A vacuum gripper lifts cartons of up to 15 kg. Its head is a stack of plates round a common vacuum chamber, and this part is the middle layer.

Datum: the head's centre.
- Above: a plate 142 x 108 mm, whose chamber opens downward over 114 x 78 mm.
- Below: a plate 134 x 100 mm that carries the cups.
- A 1 mm rubber gasket seals each side.
- Six M4 screws pass through, at (±35, ±44.5), (-62, 17.5) and (62, -17.5).
- If the air supply fails, the vacuum has to last. This layer adds at least 110 cm3 to the chamber and may be up to 20 mm high.
- Working vacuum 0.6 bar. The load through the screws is 200 N.
- Light, and fit for a food hall. 400 a year.

Volume sets the height. The chamber's 114 x 78 mm opening, carried straight through, has 88 cm2, so 15 mm gives 133 cm3. The more volume there is, the longer a small leak takes to spoil the vacuum.

The frame is milled from 6061 plate in two set-ups, which leaves both sealing faces flat and needs no tool at this number. The window's corners have an 8 mm radius, so an ordinary end mill cuts them.

Outside it measures 138 x 104 mm, between its two neighbours. The rim is 12 to 13 mm wide, and 10 mm at the corners. That leaves at least 2.75 mm of sealing face between the chamber and the 4.5 mm screw holes. Strength isn't in question: at 0.6 bar the air itself presses the stack together with 0.06 x 8,800 = 530 N.

The model, in FreeCAD:

```python
"""Gripper frame. z points down, from the face under the upper plate to the face over the cups' plate; x and y are as seen from below."""

import FreeCAD as App
import Part
from FreeCAD import Vector

EDGE = 0.5
CLEARANCE = {2.5: 2.9, 3: 3.4, 4: 4.5, 5: 5.5, 6: 6.6, 8: 9, 10: 11, 14: 15.5, 16: 18}
GRIPPER_PLATES = [(142, 108, 28, 21), (138, 104, 26, 15), (134, 100, 24, 13)]  # length, width, corner, thickness
PLENUM = (114, 78, 8, 12)
GRIPPER_SCREWS = [(x, y) for x in (-35, 35) for y in (-44.5, 44.5)] + [(-62, 17.5), (62, -17.5)]


def rounded_block(length, width, corner, thick):
    """A block centred on the z axis, with its upright edges rounded."""
    block = Part.makeBox(length, width, thick, Vector(-length / 2, -width / 2, 0))
    upright = [e for e in block.Edges if e.BoundBox.ZLength > thick / 2]
    return block.makeFillet(corner, upright)


plate = GRIPPER_PLATES[1]

*outline, thick = plate
frame = rounded_block(*outline, thick).cut(rounded_block(*PLENUM[:3], thick))
for x, y in GRIPPER_SCREWS:
    frame = frame.cut(Part.makeCylinder(CLEARANCE[4] / 2, thick + 2 * EDGE, Vector(x, y, -EDGE)))

result = frame
Part.show(result)
```
